The palm of a robot's right hand carries four fingers and a thumb, all pulled closed by tendons.

Datum: the middle of the wrist's end face, with the hand hanging and the palm toward the body.
- Wrist: a socket of 14.4 mm (across the hand's thickness) x 22.4 mm, 10.4 mm deep. Screw holes 6 mm above the face, front and back.
- Fingers: eyes 8.8 mm wide with 5 mm radius, on 2 mm pins. Their common axis runs fore and aft, 52 mm down and 3 mm toward the back of the hand. Pitch 17.6 mm. Straight, they lean 16° toward the back of the hand, and they curl 80° from there.
- Thumb: the same eye, its pin parallel, 26 mm down, 44 mm forward and 4 mm toward the palm side. Straight, it points out of the palm and 10° up toward the wrist, and it curls 80° toward the fingers.
- Each eye has a spring with a 12 mm leg that rests in the palm.
- Five 0.6 mm tendons arrive through the wrist's middle. Each must leave 6.3 mm to the closing side of its pin.
- Loads: 0.2 kg held, 50 N at the finger axis.
- 20 a year.

Five tendon paths have to bend from one central hole to five places, inside a hand about 26 mm thick. A layered process makes such channels in one piece and without a tool, so the palm is sintered in PA12. It is hollow, with a 2.5 mm wall. The tendons enter by an 8 mm hole, cross the hollow and leave through 2 mm channels. At the forks a curling finger's tendon bears on the lip between its channel and the palm's surface, where sintering needs about 1 mm. So the palm side stands 10 mm from the wrist's middle at 42 mm below the datum and 6.4 mm at 51 mm, just above the finger axis. That leaves about 1.1 mm of wall at the index and little finger and 1.6 mm at the middle two; with 8.5 and 5.5 mm it would be only 0.1 and 0.5 mm. The rounded bar about that axis keeps its radius, for the curling fingers pass close round it.

A tenon of 14 x 22 x 10 mm fills the wrist's socket, with pilot holes for two screws. A handshake bends it with 50 x 52 = 2,600 N mm, about 4 MPa.

The four finger forks are slots 9.4 mm wide in one rounded bar. At 17.6 mm pitch, 8.2 mm stays between them, and a single 70 mm pin serves all four. The roof of each slot stops its finger when straight, and a pocket beside it holds the spring's leg.

The thumb's fork stands on a lug at the front edge. Pin holes are drilled after sintering, so that the pins' knurled ends grip evenly.

CAD program (CadQuery, mm):

```python
"""Right palm, drawn as a left one and mirrored at the end.

z = 0 is the elbow's axis, 214 above the brief's datum. The hand hangs along -z, -y is forward, and in the result +x is the palm side.
"""

import math
import cadquery as cq

# On the palm side the first two rows leave 1 mm of wall beside the tendon channels, and the first stays within the knuckles' bar
PALM_ROWS = ((-265, -6.4, 11.5, -33.5, 33.5, 6, 6), (-256, -10, 13, -35, 35, 5, 5), (-242, -12.5, 13, -34, 34, 4, 4), (-228, -13, 13, -29, 29, 3.5, 3.5),
             (-214, -13, 13, -21, 21, 3, 3))
PRINT_WALL = 2.5
WRIST_SCREWS = ((12.2, -197), (14, -208))
TENON = (14, 22, 10)
TENDON_WAY = 8
KNUCKLE_AT, FINGER_YS, FINGER_SET = (3, -266), (-26.4, -8.8, 8.8, 26.4), -16  # four fingers, one behind another
THUMB_AT, THUMB_SET = (-4, -44, -240), 100
DIGIT_R = 9.5
DIGIT_W = 16.6
FORK_W = 9.4
FORK_ROOT = 6.2
PIN_D = 2
TENDON_OFF = -6.3
EYE_R = 5
COIL_R, COIL_WIRE, COIL_W, COIL_LEG = 1.75, 0.5, 4.75, 12  # the knuckles' torsion springs: 8 N mm straight, 17 curled
PILOT = {2.2: 1.7, 2.9: 2.3}
AHEAD = (0, -1, 0)


def blend(rows, count):
    """Rows at even steps, on curves that pass through the given ones and never overshoot them."""
    steps = [math.hypot(b[0] - a[0], max(abs(v - u) for u, v in zip(a[1:5], b[1:5]))) for a, b in zip(rows, rows[1:])]
    rates = [[(v - u) / h for u, v in zip(a, b)] for a, b, h in zip(rows, rows[1:], steps)]
    slopes = [rates[0], *([2 * p * q / (p + q) if p * q > 0 else 0 for p, q in zip(a, b)] for a, b in zip(rates, rates[1:])), rates[-1]]
    out = []
    for i in range(count):
        s, k = i * sum(steps) / (count - 1), 0
        while k < len(steps) - 1 and s > steps[k]:
            s, k = s - steps[k], k + 1
        t, h = s / steps[k], steps[k]
        out.append([(1 + 2 * t) * (1 - t) ** 2 * a + t * (1 - t) ** 2 * h * p + t * t * (3 - 2 * t) * b + t * t * (t - 1) * h * q
                    for a, b, p, q in zip(rows[k], rows[k + 1], slopes[k], slopes[k + 1])])
    return out


def rim(row, turn):
    """The point of a row's outline at a turn (degrees from +y)."""
    z, left, right, front, back, n_front, n_back = row
    u, v = -math.sin(math.radians(turn)), math.cos(math.radians(turn))
    n, depth = (n_back, back) if v > 0 else (n_front, -front)
    reach = (abs(u) ** n + abs(v) ** n) ** (-1 / n)
    return cq.Vector((left + right) / 2 + (right - left) / 2 * u * reach, depth * v * reach, z)


def hull(rows, inset=0.0, count=16, around=32):
    """A smooth solid through rows (z, left, right, front, back, fullness in front, fullness behind); 2 is an ellipse, 8 nearly square.
    With inset: the surface that lies so far inside it."""
    grid = [[rim(row, 360 * j / around) for j in range(around)] for row in blend(rows, count)]
    wires = []
    for i, ring in enumerate(grid):
        below, above = grid[max(i - 1, 0)], grid[min(i + 1, count - 1)]
        points = [p - (ring[(j + 1) % around] - ring[j - 1]).cross(above[j] - below[j]).normalized() * inset for j, p in enumerate(ring)]
        if i in (0, count - 1):
            points = [cq.Vector(p.x, p.y, min(q.z for q in ring) + (inset if i == 0 else -inset)) for p in points]
        edge = cq.Edge.makeSpline(points, periodic=True, parameters=list(range(around + 1)))
        wires.append(cq.Wire.assembleEdges([edge]))
    return cq.Workplane(obj=cq.Solid.makeLoft(wires))


def facing(point, way, x=None):
    """A plane whose z points the given way. A screw's plane lies under its head and points out of the work."""
    return cq.Plane(point, x, way)


def boss(place, d, low, high):
    """A cylinder on a plane, from low to high along its z."""
    return cq.Workplane(place).workplane(offset=low).circle(d / 2).extrude(high - low)


def block(xs, ys, zs, at="XY"):
    return (
        cq.Workplane(at)
        .transformed(offset=(sum(xs) / 2, sum(ys) / 2, sum(zs) / 2))
        .box(abs(xs[1] - xs[0]), abs(ys[1] - ys[0]), abs(zs[1] - zs[0]))
    )


WRIST_SEATS = [facing((0, s * y, z), (0, s, 0)) for y, z in WRIST_SCREWS for s in (-1, 1)]
PALM_TOP = PALM_ROWS[-1][0]


def digit_roots():
    """The plane of each digit's first pin in the left palm, before it curls."""
    def root(x, y, z, angle, back):
        along = (-math.sin(math.radians(angle)), 0, -math.cos(math.radians(angle)))
        return facing((x, y, z), (0, -back, 0), along)

    fingers = {name: root(KNUCKLE_AT[0], y, KNUCKLE_AT[1], FINGER_SET, 1) for name, y in zip(("index", "middle", "ring", "little"), FINGER_YS)}
    return {"thumb": root(*THUMB_AT, THUMB_SET, -1), **fingers}


COIL_SLIT = (-COIL_W / 2 - 0.25, COIL_W / 2 + 0.25)


def fork(body, at, way):
    """The slot for a link's eye, whose roof stops the knuckle when straight, and the pocket for the spring's leg on that side of the pin."""
    return (
        body
        .cut(block((-way * 12, way * FORK_ROOT), (-16, EYE_R + 0.3), (-FORK_W / 2, FORK_W / 2), at))
        .cut(block((0, way * (COIL_LEG + 1.5)), (-0.2, COIL_R + COIL_WIRE / 2), COIL_SLIT, at))
    )


def digit_body(at, low, high):
    return (
        cq.Workplane(at)
        .workplane(offset=-DIGIT_W / 2)
        .center((low + high) / 2, 0)
        .slot2D(high - low, 2 * DIGIT_R)
        .extrude(DIGIT_W)
        .edges("not |Y")
        .fillet(3.6)
    )


def channel_between(a, b, d):
    return boss(facing(a, b - a), d, -0.5, (b - a).Length + 0.5)


def tendon_mouth(name, root):
    """Where a digit's tendon leaves the palm's hollow, and where it reaches the fork."""
    out = root.toWorldCoords((-FORK_ROOT - (4.5 if name == "thumb" else 0), TENDON_OFF, 0))
    return (cq.Vector(3, -24, -245) if name == "thumb" else cq.Vector(0, out.y * 0.9, -249)), out


def make_left_palm():
    roots = digit_roots()
    thumb = roots["thumb"]
    knuckle_axis = facing((KNUCKLE_AT[0], 0, KNUCKLE_AT[1]), AHEAD)

    room = hull(PALM_ROWS, PRINT_WALL, count=12).intersect(block((-20, 20), (-40, 40), (-251, PALM_TOP - 4)))
    knuckles = boss(knuckle_axis, 2 * DIGIT_R, -35.4, 35.4).edges("%CIRCLE").fillet(3)
    tenon = (
        cq.Workplane("XY", origin=(0, 0, PALM_TOP))
        .box(*TENON, centered=(True, True, False))
        .edges("|Z")
        .fillet(3)
    )

    palm = (
        hull(PALM_ROWS, count=12)
        .union(knuckles)
        .union(digit_body(thumb, -17, DIGIT_R))
        .union(block((2, 11), (THUMB_AT[1] + 4.2, -27), (-250.5, -235)))
        .union(tenon)
        .cut(room)
        .cut(boss("XY", TENDON_WAY, PALM_TOP - 6, PALM_TOP + TENON[2]))
    )
    for seat in WRIST_SEATS[2:]:
        palm = palm.cut(boss(seat, PILOT[2.2], -12, 0))
    for name, root in roots.items():
        palm = fork(palm, root, -1).cut(channel_between(*tendon_mouth(name, root), 2))
    return (
        palm
        .cut(channel_between(tendon_mouth("thumb", thumb)[1], thumb.toWorldCoords((-FORK_ROOT, TENDON_OFF, 0)), 2))
        .cut(boss(thumb, PIN_D, -9, 9))
        .cut(boss(knuckle_axis, PIN_D, -36, 36))
    )


part = make_left_palm()

result = part.mirror("YZ")
```
